The bonnet joins a diaphragm valve's body to its air actuator and guides the presser between them. Heights are from the pipe's axis. Its flange lands on a rubber cushion at 21.5 mm, 66 x 68 mm, with four M8 bolts on 46 x 54 mm. Inside moves a 28 mm pad with two lugs, 7 mm wide and 42 mm tip to tip, topped at 26 mm, and a 16 mm hub topped at 40 mm; both rise 10 mm. The open cushion domes 3 mm upward within 42 mm diameter. A 14 mm stem runs in a 14 x 16 x 15 mm bush, whose top is at 75 mm. The actuator's cover has an M24 x 1.5 thread from 57 to 69 mm, then a 22 mm centring bore from 71.5 to 75.5 mm. Springs or line pressure pull the joint with up to 1,200 N. Any product leaking past the diaphragm must show outside. Daily washdown; 3,000 a year.

Flange, cup and slots make a shape that suits investment casting, and 304 stands the washing. The slots open toward the flange, so the core draws out that way. After casting, the flange is milled, and pilot, thread and bush seat are turned in one chucking to keep the stem true to the cover.

The lugs run in slots 8 mm wide and 43.5 mm long, which stop the presser turning. Outside, two ribs 55 mm across keep 5.75 mm of metal beyond the slot ends. A cone nearly 3 mm high, from 42 to 29.5 mm across, backs the domed cushion.

The 21.96 mm pilot centres the bush in the cover; the thread only pulls. At its relief, 21.7 mm outside and 15 mm inside, 1,200 N makes 6 MPa. A 3.5 mm cross hole at 35.5 mm height lets leakage out below the bush.

The part in FreeCAD (millimetres):

```python
"""Bonnet."""

import math

import FreeCAD as App
import Part
from FreeCAD import Vector

FLANGE_X = 66
FLANGE_Y = 68
FLANGE_BOW = 2.5
FLANGE_R = 7
BOLT_X = 46
BOLT_Y = 54
BOLT_HOLE = 9
FACE_Z = 16.5
SEAT_R = 21
SHEET_T, CUSHION_T, CUSHION_SQUEEZE = 1.2, 4.5, 0.7
PACK_T = SHEET_T + CUSHION_T - CUSHION_SQUEEZE
PAD_D = 28
LUG_SPAN = 42
LUG_W = 7
BONNET_Z, BONNET_FLANGE_T = FACE_Z + PACK_T, 4
CUP_D, CUP_TOP_Z, CUP_EDGE_R, CUP_ROOT_R = 50, 43, 3, 2.3
RIB_W, RIB_SPAN, LEAK_D, LEAK_Z = 13, 55, 3.5, 35.5
CUP_BORE, CUP_ROOF_Z, BACKING_H, SLOT_W, SLOT_SPAN = PAD_D + 1.5, 40, 3, LUG_W + 1, LUG_SPAN + 1.5
NECK_D, COLLAR_D, COLLAR_Z = 24, 27, 54
NECK_BORE, NECK_BORE_Z, STEM_HOLE = 17.5, 54.5, 15
SPIGOT_D = 24
SPIGOT_TOP_Z = 75
SPIGOT_RELIEF_D = 21.7
RELIEF_W = 2.5
PILOT_D = 21.96
PILOT_Z = 70
BUSH_D = 16
BUSH_L = 15
COVER_HUB_Z = 57

ORIGIN, Z_AXIS = Vector(0, 0, 0), Vector(0, 0, 1)


def disc(d, z0, z1):
    """A cylinder about z, with its seam towards +y."""
    return Part.makeCylinder(d / 2, z1 - z0, Vector(0, 0, z0)).rotated(ORIGIN, Z_AXIS, 90)


def upright_edges(body):
    return [e for e in body.Edges if abs(e.tangentAt(e.FirstParameter).z) > 0.99]


def top_edges(body):
    return max(body.Faces, key=lambda f: f.CenterOfMass.z).Edges


def rims(body, *places):
    """The round edges about z at the given (diameter, height) places."""
    return [
        e for e in body.Edges
        if any(abs(e.Length - math.pi * d) < 0.01 and abs(e.CenterOfMass.z - z) < 0.01 for d, z in places)
    ]


def inside_corners(body):
    """The sharp hollow edges, which a casting has rounded."""
    solid, corners = body.Solids[0], []
    faces = solid.Faces
    for edge in solid.Edges:
        middle = edge.valueAt((edge.FirstParameter + edge.LastParameter) / 2)
        n = [
            face.normalAt(*face.Surface.parameter(middle))
            for face in faces if any(edge.isSame(e) for e in face.Edges)
        ]
        if n[0].dot(n[-1]) < 0.95 and solid.isInside(middle + (n[0] - n[-1]) * 0.05, 1e-6, False):
            corners.append(edge)
    return corners


def corner_arc(before, corner, after, radius):
    """The arc that rounds the corner between two straight lines."""
    a = (before - corner).normalize()
    b = (after - corner).normalize()
    half = a.getAngle(b) / 2
    reach = radius / math.tan(half)
    middle = corner + (a + b).normalize() * (radius / math.sin(half) - radius)
    return Part.Arc(corner + a * reach, middle, corner + b * reach)


def bonnet_flange():
    middle, y = FLANGE_X / 2, FLANGE_Y / 2
    x = middle - FLANGE_BOW
    z = BONNET_Z
    outline = Part.Wire([
        Part.Arc(Vector(x, -y, z), Vector(middle, 0, z), Vector(x, y, z)).toShape(),
        Part.makeLine(Vector(x, y, z), Vector(-x, y, z)),
        Part.Arc(Vector(-x, y, z), Vector(-middle, 0, z), Vector(-x, -y, z)).toShape(),
        Part.makeLine(Vector(-x, -y, z), Vector(x, -y, z)),
    ])
    flange = Part.Face(outline).extrude(Vector(0, 0, BONNET_FLANGE_T))
    return flange.makeFillet(FLANGE_R, upright_edges(flange))


def bonnet_shell():
    """The bonnet's guide ribs, cup, neck and flange."""
    ribs = Part.makeBox(RIB_W, RIB_SPAN, CUP_TOP_Z - BONNET_Z, Vector(-RIB_W / 2, -RIB_SPAN / 2, BONNET_Z))
    ribs = ribs.makeFillet(1.5, upright_edges(ribs))
    ribs = ribs.makeFillet(1, top_edges(ribs))

    points = [
        Vector(x, 0, z) for x, z in [
            (0, BONNET_Z), (CUP_D / 2, BONNET_Z), (CUP_D / 2, CUP_TOP_Z), (NECK_D / 2, CUP_TOP_Z + 1), (NECK_D / 2, COLLAR_Z - 1),
            (COLLAR_D / 2, COLLAR_Z), (COLLAR_D / 2, COVER_HUB_Z), (0, COVER_HUB_Z),
        ]
    ]
    cup_edge = corner_arc(*points[1:4], CUP_EDGE_R)
    neck_root = corner_arc(*points[2:5], CUP_EDGE_R)
    straights = Part.makePolygon([neck_root.EndPoint] + points[4:] + points[:2] + [cup_edge.StartPoint])
    section = Part.Wire(straights.Edges + [
        cup_edge.toShape(),
        Part.makeLine(cup_edge.EndPoint, neck_root.StartPoint),
        neck_root.toShape(),
    ])
    cup = Part.Face(section).revolve(ORIGIN, Z_AXIS, 360)

    shell = ribs.fuse(cup).removeSplitter()
    shell = shell.makeFillet(0.8, inside_corners(shell))
    shell = shell.fuse(bonnet_flange()).removeSplitter()
    return shell.makeFillet(CUP_ROOT_R, inside_corners(shell))


def bonnet_room():
    """Room for the presser, with the slots for its lugs. The cone backs the cushion when the valve is open."""
    slots = Part.makeBox(SLOT_W, SLOT_SPAN, CUP_ROOF_Z, Vector(-SLOT_W / 2, -SLOT_SPAN / 2, 0))
    room = disc(CUP_BORE, 0, CUP_ROOF_Z).fuse(slots).removeSplitter()
    room = room.makeFillet(2, upright_edges(room))
    room = room.makeFillet(0.8, top_edges(room))
    backing = Part.makeCone(SEAT_R, CUP_BORE / 2 - 0.5, BACKING_H, Vector(0, 0, BONNET_Z))
    backing = backing.rotated(ORIGIN, Z_AXIS, 90)
    room = room.fuse(backing).fuse(disc(2 * SEAT_R, 0, BONNET_Z)).removeSplitter()
    # where the cone meets the walls of the cup and slots
    room = room.makeFillet(1, [
        e for f in room.Faces if isinstance(f.Surface, Part.Cone)
        for e in f.Edges if e.CenterOfMass.z > BONNET_Z + 0.01
    ])
    room = room.fuse(disc(NECK_BORE, 0, NECK_BORE_Z)).removeSplitter()
    return room.makeFillet(0.8, rims(room, (NECK_BORE, NECK_BORE_Z), (NECK_BORE, CUP_ROOF_Z)))


bolt_holes = [
    Part.makeCylinder(BOLT_HOLE / 2, SPIGOT_TOP_Z, Vector(x, y, 0))
    for x in (-BOLT_X / 2, BOLT_X / 2) for y in (-BOLT_Y / 2, BOLT_Y / 2)
]
bonnet = (
    bonnet_shell()
    .cut(bolt_holes)
    .fuse(disc(SPIGOT_RELIEF_D, COVER_HUB_Z, COVER_HUB_Z + RELIEF_W))
    .fuse(disc(SPIGOT_D, COVER_HUB_Z + RELIEF_W, PILOT_Z))
    .fuse(disc(PILOT_D, PILOT_Z, SPIGOT_TOP_Z))
)
bonnet = bonnet.makeChamfer(0.9, rims(bonnet, (SPIGOT_D, PILOT_Z)))
bonnet = (
    bonnet.cut(bonnet_room())
    .cut(disc(STEM_HOLE, 0, SPIGOT_TOP_Z))
    .cut(disc(BUSH_D, SPIGOT_TOP_Z - BUSH_L, SPIGOT_TOP_Z))
)
bonnet = bonnet.makeChamfer(0.5, rims(bonnet, (BUSH_D, SPIGOT_TOP_Z), (PILOT_D, SPIGOT_TOP_Z)))
leak_hole = Part.makeCylinder(LEAK_D / 2, 2 * FLANGE_Y, Vector(0, -FLANGE_Y, LEAK_Z), Vector(0, 1, 0))

result = bonnet.cut(leak_hole)
Part.show(result)
```
